- Lines an opening in the sloping front shoulder of a tractor's hood. It forms an open tray for gloves and papers, and a dark panel below it.
- x runs back, y from the centre line, z up from the floor.
- The hood is 3 mm ABS. On the centre line its outside is at x 101 for z 660, x 140 for z 890 and x 188 for z 950. The roof is at about z 1,005.
- Opening: x 133–287, y ±143, corner radius 17, cut down from above to z 883.
- Free space below the opening: down to z 810.
- Load: 2 kg in the tray.
- It must cover the cut edge and show no screws.
- 200 a year.

Tray, rim and front panel are one ABS moulding, the same plastic as the hood, so it can be bonded on with no screws in sight. The wall is 3.5 mm.

The skin follows the hood's outside with 0.05 mm left for adhesive and overlaps the cut edge. Around the opening the panel stands up to 20 mm proud, inside a bevelled rim. This gives the tray some front wall where the hood slopes away.

The tray's outside is about 150 × 282 at the mouth, so it drops into the opening. Its walls have 1.5° of draft to leave the mould upward. Inside corners are rounded by half the wall, and the tray's lip, where it slopes, by one wall more, which keeps the thickness even round the bend. Hands also reach in over the level part of the lip, at z 1,011 round the rear, and over the tray's back, which stands up to z 1,030 in two halves. A sharp edge there would scrape them, so the level lip and the back, on both its faces, are rounded by 1 mm. The back stands 3.6 mm behind the lip, which leaves room for the lip's round and for the one at the back's own foot. It is 2.5 mm thick at the top, enough for a round on each face.

CAD program (CadQuery, mm):

```python
"""Hood insert."""

import math
import cadquery as cq

RIGHT = (0, 1, 0)
UP = (0, 0, 1)
SIDES = (-1, 1)


def sin(degrees):
    return math.sin(math.radians(degrees))


def cos(degrees):
    return math.cos(math.radians(degrees))


def tan(degrees):
    return math.tan(math.radians(degrees))


HOOD_REAR = 409
HOOD_LOWER = [(200, 71, 395, 55), (440, 78, 395, 55), (660, 101, 394, 60), (890, 140, 392, 65)]
HOOD_UPPER = [HOOD_LOWER[-1], (950, 188, 378, 75), (1012, 282, 346, 70)]
HOOD_TOP, HOOD_CROWN, HOOD_DRAFT = 1008, 14, 1.5
POCKET_X, POCKET_HALF, POCKET_R, POCKET_FLOOR, POCKET_BACK = (134, 286), 142, 16, 883, 1030
SHIELD = [(122, 722), (165, 885), (169, 1040)]
SHIELD_FOOT_R, SHIELD_KNEE_R = 30, 60
SHIELD_T, SHIELD_REAR, GLUE = 3.5, 296, 0.05
EDGE_R, BACK_T = 1, 3.2  # round on edges that hands meet, and the tray's back at its foot
SHIELD_RISE, SHIELD_TOP, SHIELD_FACET = 20, 1011, [(108, 116, 722), (141, 161, 885), (122, 130, 885)]  # its panel stands proud, within a bevelled rim


def beyond(point, normal, inset=0):
    """A block that covers all that lies outside a plane, which is moved in by inset."""
    way = cq.Vector(normal).normalized()
    return cq.Solid.makeCylinder(5000, 5000, cq.Vector(point) - way * inset, way)


def faceted(faces, inset=0):
    """The solid inside the given (point, outward normal) planes, each moved in by inset."""
    solid = cq.Workplane("XY").box(3000, 3000, 3000)
    for point, normal in faces:
        solid = solid.cut(beyond(point, normal, inset))
    return solid


def inside_corners(piece, least=45):
    """The edges at which two walls meet in a hollow corner that turns by more than so many degrees."""
    solid, corners = piece.solids().val(), []
    for edge in solid.Edges():
        faces = edge.ancestors(solid, "Face").Faces()
        if len(faces) == 2:
            middle = edge.positionAt(0.5)
            a, b = (face.normalAt(middle) for face in faces)
            if math.degrees(a.getAngle(b)) > least and solid.isInside(middle + (a - b).normalized() * 0.05):
                corners.append(edge)
    return corners


def hood_section(z, x, half, r, back):
    front, rear = half - (HOOD_REAR - x - HOOD_CROWN) * tan(HOOD_DRAFT), half + (back - HOOD_REAR) * tan(HOOD_DRAFT)
    spots = [cq.Vector(*p, z) for p in ((x + HOOD_CROWN, -front), (back, -rear), (back, rear), (x + HOOD_CROWN, front))]
    edges = [cq.Edge.makeLine(a, b) for a, b in zip(spots, spots[1:])]
    edges.append(cq.Edge.makeThreePointArc(spots[-1], cq.Vector(x, 0, z), spots[0]))
    wire = cq.Wire.assembleEdges(edges)
    return wire.fillet2D(r, [v for v in wire.Vertices() if v.Center().x < back - 5])


def hood_body(inset):
    """The hood as one solid, with its skin moved in by inset."""
    def moved_in(rows):
        slope = lambda i, a, b: (rows[b][i] - rows[a][i]) / (rows[b][0] - rows[a][0])
        level = lambda i, k: inset * math.hypot(1, 2 * slope(i, k - 1, k) - slope(i, k - 2, k) if k == len(rows) - 1 else slope(i, max(k - 1, 0), k + 1))
        return [(z, x + level(1, k), half - level(2, k), r - inset) for k, (z, x, half, r) in enumerate(rows)]

    lower, upper, (z, x, half, r), back = moved_in(HOOD_LOWER), moved_in(HOOD_UPPER), HOOD_LOWER[-1], HOOD_REAR + 40 + inset
    lower[-1] = upper[0] = (z - 0.3 * inset, x + 0.95 * inset, half - inset, r - inset)
    body = cq.Workplane(obj=cq.Solid.makeLoft([hood_section(*row, back) for row in lower]))
    body = body.union(cq.Workplane(obj=cq.Solid.makeLoft([hood_section(*row, back) for row in upper])))
    body = body.cut(beyond((HOOD_REAR, 0, HOOD_TOP), (-sin(HOOD_DRAFT), 0, cos(HOOD_DRAFT)), -(-inset)))
    body = body.faces(">Z").edges().filter(lambda e: e.Center().x < back - 5).fillet(25 - inset)
    return body.edges().filter(lambda e: abs(e.Center().z - upper[0][0]) < 0.1 and e.Center().x < back - 5).fillet(30 - inset)


def hood_pocket(inset):
    """A rounded pocket that narrows by the draft from its mouth to its floor, with its skin moved in by inset."""
    mouth, floor = POCKET_BACK + 10, POCKET_FLOOR + inset

    def rim(z):
        k = inset + (mouth - z) * tan(HOOD_DRAFT)
        wire = (
            cq.Workplane("XY", origin=(sum(POCKET_X) / 2, 0, z))
            .rect(POCKET_X[1] - POCKET_X[0] - 2 * k, 2 * (POCKET_HALF - k))
            .val()
        )
        return wire.fillet2D(POCKET_R - k, wire.Vertices())

    solid = cq.Solid.makeLoft([rim(mouth), rim(floor)], True)
    return cq.Workplane(obj=solid).edges("<Z").fillet(POCKET_R / 3 - inset)


def shield_body(inset):
    """The hood with the insert's skin and raised panel on it, as one solid."""
    foot, knee, crest = (cq.Vector(*p) for p in SHIELD_FACET)
    rims = [(foot, (crest - foot).cross(knee - foot)), (knee, cq.Vector(-0.2, 1, 0.25))]
    faces = [((p.x, s * p.y, p.z), (n.x, s * n.y, n.z)) for p, n in rims for s in SIDES]
    faces += [(foot, cq.Vector(*RIGHT).cross(foot - crest)), ((0, 0, SHIELD_TOP), UP), ((SHIELD_REAR - 4, 0, HOOD_TOP), (cos(20), 0, sin(20)))]
    panel = hood_body(inset - SHIELD_RISE).intersect(faceted(faces, inset))
    return panel.union(hood_body(min(inset - SHIELD_T, -GLUE)))


foot, x = SHIELD_TOP - 2, POCKET_X[1] + 2.5  # behind the lip, with room for the rounds between them
clip = (
    cq.Workplane("YZ", origin=(x - BACK_T / 2, 0, 0))
    .polyline([(120, foot), (116, POCKET_BACK), (75, POCKET_BACK), (68, POCKET_BACK - 12), (18, POCKET_BACK - 12), (11, foot)])
    .close()
    .extrude(BACK_T, both=True)
    .edges("|X and (not <Z)")
    .fillet(5)
)
for s, face_x in ((1, x), (-1, x - BACK_T)):
    clip = clip.cut(beyond((face_x, 0, foot), (s * cos(1), 0, sin(1))))
clip = clip.faces("<X or >X").edges().filter(lambda e: e.Center().z > foot + 0.1).fillet(EDGE_R)
clip = clip.mirror("XZ", union=True)

part = (
    cq.Workplane("YZ")
    .polyline(SHIELD + [(-y, z) for y, z in reversed(SHIELD)])
    .close()
    .extrude(SHIELD_REAR)
    .edges("|X and (not <Z) and (not >Z)")
    .fillet(SHIELD_KNEE_R)
    .edges("|X and <Z")
    .fillet(SHIELD_FOOT_R)
)
pocket = hood_pocket(SHIELD_T)
part = (
    part.cut(shield_body(SHIELD_T))
    .union(hood_pocket(0))
    .intersect(shield_body(0))
    .union(clip)
    .cut(pocket)
)


def on_lip(edge):
    """Whether an edge is where the pocket's wall meets the sloping panel."""
    middle = edge.positionAt(0.5)
    if not POCKET_FLOOR + POCKET_R < middle.z < SHIELD_TOP - 0.1 or abs(edge.tangentAt(0.5).z) > 0.95:
        return False
    return cq.Vertex.makeVertex(*middle.toTuple()).distance(pocket.val()) < 0.01


part = part.newObject(inside_corners(part)).fillet(SHIELD_T / 2)
part = part.edges().filter(on_lip).fillet(1.5 * SHIELD_T)  # one wall more than the corner under it
level = part.edges(cq.selectors.NearestToPointSelector((POCKET_X[1] - SHIELD_T, 0, SHIELD_TOP)))
part = level.fillet(EDGE_R)  # from the middle of the rear, it follows the smooth edge round both corners to the sloping lip

result = part
```
